A band of sheet panels hides the cables on the roof of a packaging cell. This one closes the front at the right-hand end, beside the electrical cabinet. Twelve are needed a year.

Datum: x = 0 at 848 mm right of the cabinet's middle, heights from the roof sheet, depths from the band's front face.
- The cabinet's side stands at x = -256; leave a gap of a few millimetres. Two hinge screws have their heads in this gap: they stand 3.3 mm out of the cabinet's side, 40 mm deep, at heights of 97 and 491 mm. The cell ends at x = 252.
- The top must line up with the cabinet's, at 588 mm.
- The end panel round the corner starts 82 mm behind the front face, and the corner must look closed.
- M6 threads in the frame lie at x = -148 and x = 82, 60 mm deep.
- A cable hole of 50 mm in the roof sheet, at x = 182 and 50 mm deep, must stay free.

It carries only its own weight and has to come off for service.

A single folded tray does this job. I laser-cut 1.5 mm DC01, bend up four flanges and powder-coat it, so a dozen a year need no special tool.

The face is 504 × 588 mm. That leaves 4 mm to the cabinet, which clears the heads of its hinge screws by 0.7 mm, and ends flush with the cell.

The flanges differ by what they meet. Both sides are 80 mm deep: at the cell's end this reaches to within 2 mm of the next panel and closes the corner. The bottom is also 80 mm, because the screws sit 60 mm back. The top needs only a stiffening rim of 25 mm.

Two 6.6 mm holes in the bottom flange take the M6 screws, so the panel lifts off once they are out. A notch 60 mm wide, open to the rear, clears the 50 mm cable hole. The panel can then be removed without pulling any cable.

The model, in CadQuery:

```python
"""Right panel. x and y are the brief's x and depth; z = 0 is at half height, 294 mm above the roof sheet."""

import cadquery as cq

MODULE_W = 2200
FRAME_TOP = 2160
CELL_TOP = 2750
FRAME_TUBE_W = 120
POST_X = (MODULE_W - FRAME_TUBE_W) / 2
ROOF_T, SHEET_T, SHEET_R = 2, 1.5, 1.5
BAND_Z = FRAME_TOP + ROOF_T
BAND_H, BAND_GAP, BAND_FOOT, BAND_RIM = CELL_TOP - BAND_Z, 4, 80, 25
CABINET_W = 1184
BAND_SCREWS = (-930, -700, 700, 930)
POST_HOLE = 50
POST_HOLE_X = POST_X - 10
CLEAR = {3: 3.4, 4: 4.5, 5: 5.5, 6: 6.6, 8: 9, 10: 11, 12: 13.5, 16: 17.5}


def bent_strip(plane, width, left, right, length):
    """A strip with two flanges folded toward the plane's +y, centred on the plane."""
    x, corner = width / 2, SHEET_T + SHEET_R
    return (
        cq.Workplane(plane)
        .moveTo(-x, left)
        .lineTo(-x, corner)
        .tangentArcPoint((corner - x, 0), relative=False)
        .lineTo(x - corner, 0)
        .tangentArcPoint((x, corner), relative=False)
        .lineTo(x, right)
        .lineTo(x - SHEET_T, right)
        .lineTo(x - SHEET_T, corner)
        .tangentArcPoint((x - corner, SHEET_T), relative=False)
        .lineTo(corner - x, SHEET_T)
        .tangentArcPoint((SHEET_T - x, corner), relative=False)
        .lineTo(SHEET_T - x, left)
        .close()
        .extrude(length / 2, both=True)
    )


def tray(width, height, bottom, top, left, right):
    """A panel with its face in the XZ plane and four flanges of those depths folded toward +y."""
    corner = SHEET_T + SHEET_R
    upright = cq.Plane(origin=(0, 0, 0), xDir=(0, 0, -1), normal=(1, 0, 0))
    sides = bent_strip(cq.Plane.XY(), width, left, right, height - 2 * corner)
    ends = bent_strip(upright, height, top, bottom, width - 2 * corner)
    return sides.union(ends)


END_PANEL_W = (MODULE_W - CABINET_W) / 2 - BAND_GAP
END_PANEL_X = (MODULE_W - END_PANEL_W) / 2


def band_panel(width, screws, cable_ways=(), side=BAND_RIM):
    foot = cq.Workplane("XY", origin=(0, 0, -BAND_H / 2))
    holes = foot.pushPoints([(x, FRAME_TUBE_W / 2) for x in screws]).circle(CLEAR[6] / 2).extrude(SHEET_T)
    panel = tray(width, BAND_H, BAND_FOOT, BAND_RIM, side, side).cut(holes)
    for x in cable_ways:
        notch = foot.center(x, BAND_FOOT / 4).box(
            POST_HOLE + 10, BAND_FOOT * 3 / 4, SHEET_T, centered=(True, False, False)
        )
        panel = panel.cut(notch)
    return panel


hand = 1

result = band_panel(
    END_PANEL_W,
    [hand * (x - END_PANEL_X) for x in BAND_SCREWS[2:]],
    [hand * (POST_HOLE_X - END_PANEL_X)],
    BAND_FOOT,
)
```
